At the hips and ankles of a small humanoid, one actuator tilts the leg sideways and another swings it forward. This part joins the two.

Datum: middle of the upper actuator's axis; the lower axis runs at right angles to it, 43 below.

- Both actuators: Ø20 turning discs with outer faces 51.1 apart, each with four screw pilots on a Ø14 circle and a centre screw that must stay in reach.
- The cases reach 10 from the axis at the head end, where a plug stands 2 proud and its lead turns away.
- A lead with a 7.8 × 4.5 plug passes from one actuator to the other.
- The other leg's twin stands 64 to the side, so nothing may reach more than 31 from the middle, screw heads (1.7) included.
- Loads: 1.67 N m at stall about either axis, 0.57 N m held on one foot, robot weight 17.7 N.
- 8,000 a year.

Two forks back to back would do, but they need a joint between them in the most loaded place of the leg. A single cross-shaped blank has none: two cheeks fold up and two fold down from one web. At 8,000 a year it is stamped in a progressive die, from 1.5 mm 5052-H32.

The web lies midway between the axes, 20.75 mm clear of each, so a plug and its lead have almost 9 mm to turn. A 13 mm eye lets the plug through. The cheeks stand 51.5 mm apart inside and 54.5 outside; with screw heads the piece reaches 29 mm from the middle.

Only one disc of each actuator drives, so one cheek brings the whole torque into the web as twist. Taken as a plain 21 mm strip, that is about 110 MPa at stall, right at the sheet's yield in shear, and 38 MPa when held on one foot. That is why 12 mm blends widen the arms within 2 mm of the bends. Stall is to be tested.

CAD program (build123d, mm):

```python
"""Cross. Hip and ankle: two cheeks take a servo about z, the other two take one about y, at x = CROSS.
The origin is the middle of the upper servo's axis, and x points down."""

import math
from build123d import *

PLATE = 2  # a thicker sheet, which doesn't shape this part
SHEET = 1.5  # this part's sheet
SKIN = 1.2  # a thinner sheet, which doesn't shape this part
M2_CLEAR = 2.3
FORK_PLAY = 0.2  # on each side of a servo in its bracket, for the coat and the bends; the screws draw it shut
HORN_FACE = 51.1 / 2
HORN_PCD = 14
CHEEK = 21
HORN_FORK = HORN_FACE + FORK_PLAY
ACCESS_D = 8
CROSS = 43  # between a cross's roll and pitch axes
CROSS_BLEND, CROSS_EYE_D = 12, 13
CROSS_HOLE_AT, CROSS_HOLE_PITCH, CROSS_HOLE_D = 15, 8, 3.6


def tan(angle):
    return math.tan(math.radians(angle))


class Outline(BaseSketchObject):
    """A closed outline through corners (x, y), or (x, y, radius) where they are rounded."""

    def __init__(self, *corners, mode=Mode.ADD):
        if sum(a[0] * b[1] - b[0] * a[1] for a, b in zip(corners, corners[1:] + corners[:1])) < 0:
            corners = corners[::-1]
        face = Face(Wire.make_polygon([c[:2] for c in corners]))
        for x, y, radius in (c for c in corners if len(c) == 3):
            face = face.fillet_2d(radius, [face.vertices().sort_by_distance((x, y, 0))[0]])
        super().__init__(face, 0, None, mode)


def both(*corners):
    """Half an outline and its mirror image in the y axis."""
    return [*corners, *[(-c[0], *c[1:]) for c in corners[::-1] if c[0]]]


def setback(angle, t):
    """From a bend's sharp corner to where its radius begins, on the outside of the bend or, if the angle is negative, the inside."""
    return (2 * t if angle > 0 else t) * tan(abs(angle) / 2)


def fold(wall, at, heading, span, angle, t):
    """Adds a bend to the wall that stands on the plane `wall`. The sharp corner passes through `at`; the wall runs into it along `heading`.
    Gives the flange's plane: origin on the corner, x along the bend (as `span`), y away from it."""
    corner = wall.location * Pos(*at) * Rot(0, 0, heading - 90)
    start = corner * Pos(0, -setback(angle, t), 0)
    section = Face(Wire.make_polygon([(span[0], 0, 0), (span[1], 0, 0), (span[1], 0, t), (span[0], 0, t)]))
    axis = Axis((0, 0, 2 * t), (1, 0, 0)) if angle > 0 else Axis((0, 0, -t), (-1, 0, 0))
    add(Solid.revolve(section, abs(angle), axis).moved(start))
    return Plane(corner * Rot(angle, 0, 0))


def either(half):
    return -half, half


def horn_holes(turn=0):
    return PolarLocations(HORN_PCD / 2, 4, turn)


PLATE_BEND, BEND, THIN_BEND = (setback(90, t) for t in (PLATE, SHEET, SKIN))


def horn_cheek(plane, reach):
    """A round-ended cheek that takes a horn; its axis lies `reach` from the corner."""
    with BuildSketch(plane) as cheek:
        Outline(*both((CHEEK / 2, BEND), (CHEEK / 2, reach)))
        with Locations((0, reach)):
            Circle(CHEEK / 2)
            Circle(ACCESS_D / 2, mode=Mode.SUBTRACT)
            with horn_holes():
                Circle(M2_CLEAR / 2, mode=Mode.SUBTRACT)
    return cheek.sketch


CROSS_WEB = Plane(((CROSS + SHEET) / 2, 0, 0), (0, -1, 0), (-1, 0, 0))

half, reach = HORN_FORK + SHEET, (CROSS + SHEET) / 2
arm, width = half - BEND, CHEEK / 2
with BuildPart() as cross:
    with BuildSketch(CROSS_WEB):
        Outline(*both((width, -arm), (width, -width, CROSS_BLEND), (arm, -width), (arm, width), (width, width, CROSS_BLEND), (width, arm)))
        Circle(CROSS_EYE_D / 2, mode=Mode.SUBTRACT)
    extrude(amount=SHEET)
    for web in (CROSS_WEB, Plane((reach - SHEET, 0, 0), (0, 0, 1), (1, 0, 0))):
        for way in (1, -1):
            cheek = fold(web, (0, way * half), way * 90, either(width), 90, SHEET)
            extrude(horn_cheek(cheek, reach), SHEET)
            with BuildSketch(cheek):
                with Locations(*[(x, reach - CROSS_HOLE_AT) for x in either(CROSS_HOLE_PITCH / 2)]):
                    Circle(CROSS_HOLE_D / 2)
            extrude(amount=SHEET, mode=Mode.SUBTRACT)

result = cross.part
```
